A double-acting piston drives the wedge of a gripper. Datum: axis, and the stop ring (Ø40 to 44) on which the piston rests, z up. It must rise 7.15 mm and then stop against a rod boss, Ø21, that hangs from the cylinder roof at z13.65 down to z8.65.

The bore is 45 mm. Air enters through 2 mm holes centred at z0 and z12.6, at up to 8 bar; the sliding seal, an X-ring 39.34×2.62, must not cross either. At the lower hole a notch through the stop ring, 4 mm wide and 1 mm deep, lets the air under the resting piston. The wedge's rod, Ø13.94, ends at z0 with an M6 thread 13.5 deep, and pulls back with up to 1,149 N. An O-ring 7×1 is available to seal the joint. Below the stop ring there is free room Ø40 to z−1, and from there a hollow tapering at 45° from Ø34 to Ø26 at z−5.

Make it light, as each stroke may take only 0.1 s. We build 1,500 a year.

Light and round means turned 7075, anodised.

The rim is 5.5 mm high and 44.7 mm across, so only the seal touches the bore. The seal groove sits at mid-height. It spans z1.2 to 4.3 at rest and z8.3 to 11.5 at the top, and so stays between the two air holes.

A 22 mm cup in the top takes in the boss. Its floor lies at z1.5 and meets the boss after 8.65 − 1.5 = 7.15 mm. The rim then still stands 1 mm below the roof, which leaves the upper air hole a way in.

The rod sits in a seat 1.5 mm deep, which centres it. A countersunk M6 screw from below holds it. The screw head needs depth, so a 24 mm hub reaches 4.7 mm down into the free hollow. The small O-ring lies in a 9 mm seat under the rod's end and shuts the leak along the screw.

The model, in build123d:

```python
"""Piston."""

from collections import namedtuple
from math import radians, tan
from build123d import *

DRILL_POINT = 140
EDGE = 0.3  # chamfer on small edges, and lead-in
BORE_D, ROD_BORE_D = 45, 14
PISTON_D, PISTON_T = BORE_D - 0.3, 5.5  # only its seal touches the bore
HUB_D, HUB_H, ROD_SEAT_DEPTH = 24, 4.7, 1.5
BOSS_D = 21
CUP_D = BOSS_D + 1
PISTON_GROOVE_D, PISTON_GROOVE_W = 40.6, 3.15
CENTRE_HOLE_D, CENTRE_SINK = 6.6, 0.2
CENTRE_SEAT_D = 9
CENTRE_SEAT_DEPTH = 0.75
ROD_D = ROD_BORE_D - 0.06
ROD_SEAT_D = ROD_D + 0.04  # in the piston
Sunk = namedtuple("Sunk", "d length head key")
CENTRE_SCREW = Sunk(6, 16, 13.44, 4)  # ISO 10642, 10.9, tightened to 10 Nm
BELOW = (Align.CENTER, Align.CENTER, Align.MAX)
CUT = Mode.SUBTRACT


def from_above(angle, r, z):
    """A place at that angle and radius, facing up."""
    return Rot(0, 0, angle) * Pos(r, 0, z)


def from_below(angle, r, z=0):
    """A place at that angle and radius, facing down."""
    return from_above(angle, r, z) * Rot(180, 0, 0)


def bore(d, depth, point=False):
    """A hole at each current location, with a flat floor or the drill's point."""
    Cylinder(d / 2, depth, align=BELOW, mode=CUT)
    if point:
        with Locations((0, 0, -depth)):
            Cone(0, d / 2, d / 2 / tan(radians(DRILL_POINT / 2)), align=BELOW, mode=CUT)


def countersink(d):
    """A 90 degree cone of that diameter at each current location."""
    Cone(0, d / 2, d / 2, align=BELOW, mode=CUT)


r, cup, seat = PISTON_D / 2, CUP_D / 2, ROD_SEAT_D / 2
with BuildPart() as piston:
    with BuildSketch(Plane.XZ):
        Polygon((0, -HUB_H), (HUB_D / 2, -HUB_H), (HUB_D / 2 + HUB_H, 0), (r - EDGE, 0), (r, EDGE), (r, PISTON_T - EDGE), (r - EDGE, PISTON_T),
                (cup + EDGE, PISTON_T), (cup, PISTON_T - EDGE), (cup, ROD_SEAT_DEPTH), (seat + EDGE, ROD_SEAT_DEPTH),
                (seat, ROD_SEAT_DEPTH - EDGE), (seat, 0), (0, 0), align=None)
        with Locations((PISTON_GROOVE_D / 2, PISTON_T / 2)):
            Rectangle(r, PISTON_GROOVE_W, align=(Align.MIN, Align.CENTER), mode=CUT)
    revolve(axis=Axis.Z)
    with Locations(from_below(0, 0, -HUB_H)):
        bore(CENTRE_HOLE_D, HUB_H)
        countersink(CENTRE_SCREW.head + 2 * CENTRE_SINK)
    bore(CENTRE_SEAT_D, CENTRE_SEAT_DEPTH)

result = piston.part
```
